At the bottom of an oscillating knife tool, this piece closes the blade guide and carries a clip-on gliding disk. Heights in mm from its lower end.

- Disk: fits a 20.4 diameter, has a 3 mm key at the front in the lowest 4 mm, and snaps in at 28.
- Shank: 16.97 diameter spigot from 23 to 32, with a 20 diameter shoulder at 32. An M2 countersunk screw at 25, rear, holds the two together.
- Guide bush: 13 diameter, with a 16.8 flange from 20.8 to 23. The flange must be pressed upward through a 14x1.5 O-ring.
- An M3 blade screw stands at 12, right, when the blade is changed. It is put in from outside, with a 1.5 mm key.
- Loads: 200 N sideways at 8, or 120 N upward.
- Oily air and dust; 400 a year.

Turned stainless 303 suits the oil and the repeated clipping of the disk.

The bore has two steps. The lower one, 13.5 mm, leaves 0.25 mm around the bush, so the nose never pushes the guide sideways. The upper one, 17 mm, slides on the shank's spigot. The step between them lies at 19.6, which leaves 1.2 mm under the flange and squeezes the 1.5 mm O-ring by 20 percent.

The disk's key gets a slot 3 wide, 4 high and 2 deep, and a shallow groove at 28 takes its snap. A 3.2 mm hole at 12 lets the blade screw and its key pass.

The top face bears on the shank's shoulder, so the upward load bypasses the small screw. Sideways, 200 N × 15 mm on the 20.4 / 17 mm ring is 7 MPa.

The model, in FreeCAD:

```python
"""Nose."""

import FreeCAD as App
import Part
from FreeCAD import Vector

LEFT = Vector(-1, 0, 0)
FRONT = Vector(0, -1, 0)
EDGE = 0.3
LEAD_IN = 0.5
THICK_DEPTH = 1.2
STROKE = 8
BLADE_SCREW_Z = 4
NOSE_D, NECK_D, NOSE_L = 20.4, 20, 32
KEY_SLOT_W, KEY_SLOT_L, KEY_SLOT_DEPTH = 3, 4, 2  # takes the gliding disk's pin
DETENT_D, DETENT_Z0, DETENT_Z1 = 19.5, 27.6, 28.4  # the gliding disk clicks in here
SPIGOT_D, NOSE_BORE, NOSE_SCREW_Z = 17, 13.5, 25
NOSE_SCREW_HEAD_D = 4.48
NOSE_SCREW_SUNK = 0.26
COUNTERSINK_D = NOSE_SCREW_HEAD_D + 2 * NOSE_SCREW_SUNK
KEY_HOLE_D, KEY_HOLE_DEPTH = 3.2, 6  # reaches the blade screw
NOSE_SCREW_HOLE_D, NOSE_SCREW_HOLE_DEPTH = 2.2, 2.5
SHANK_END = 23
FLANGE_T = 2.2
FLANGE_Z = SHANK_END - FLANGE_T
NOSE_FLOOR = FLANGE_Z - THICK_DEPTH
CLEAR = 1  # the cutters start this far outside the nose

# half section: (diameter / 2, z), up the outside and down the bore
section = [
    (NOSE_D / 2 - EDGE, 0),
    (NOSE_D / 2, EDGE),
    (NOSE_D / 2, DETENT_Z0),
    (DETENT_D / 2, DETENT_Z0),
    (DETENT_D / 2, DETENT_Z1),
    (NECK_D / 2, DETENT_Z1),
    (NECK_D / 2, NOSE_L),
    (SPIGOT_D / 2 + LEAD_IN, NOSE_L),
    (SPIGOT_D / 2, NOSE_L - LEAD_IN),
    (SPIGOT_D / 2, NOSE_FLOOR),
    (NOSE_BORE / 2, NOSE_FLOOR),
    (NOSE_BORE / 2, EDGE),
    (NOSE_BORE / 2 + EDGE, 0),
]
points = [Vector(r, 0, z) for r, z in section]
profile = Part.Face(Part.makePolygon(points + points[:1]))
nose = profile.revolve(Vector(0, 0, 0), Vector(0, 0, 1), 360)

# key slot, open at the bottom and round at the top
r = KEY_SLOT_W / 2
y = -NOSE_D / 2 - CLEAR
low_left, low_right = Vector(-r, y, -CLEAR), Vector(r, y, -CLEAR)
top_left, top_right = Vector(-r, y, KEY_SLOT_L - r), Vector(r, y, KEY_SLOT_L - r)
outline = Part.Wire([
    Part.LineSegment(low_left, low_right).toShape(),
    Part.LineSegment(low_right, top_right).toShape(),
    Part.Arc(top_right, Vector(0, y, KEY_SLOT_L), top_left).toShape(),
    Part.LineSegment(top_left, low_left).toShape(),
])
key_slot = Part.Face(outline).extrude(Vector(0, KEY_SLOT_DEPTH + CLEAR, 0))

key_hole = Part.makeCylinder(
    KEY_HOLE_D / 2, KEY_HOLE_DEPTH + CLEAR,
    Vector(NOSE_D / 2 + CLEAR, 0, STROKE + BLADE_SCREW_Z), LEFT)

nose_screw_at = Vector(0, NOSE_D / 2 + CLEAR, NOSE_SCREW_Z)
nose_screw_hole = Part.makeCylinder(
    NOSE_SCREW_HOLE_D / 2, NOSE_SCREW_HOLE_DEPTH + CLEAR, nose_screw_at, FRONT)
countersink = Part.makeCone(
    COUNTERSINK_D / 2 + CLEAR, 0, COUNTERSINK_D / 2 + CLEAR, nose_screw_at, FRONT)

for cutter in (key_slot, key_hole, nose_screw_hole, countersink):
    nose = nose.cut(cutter)

result = nose.removeSplitter()
Part.show(result)
```
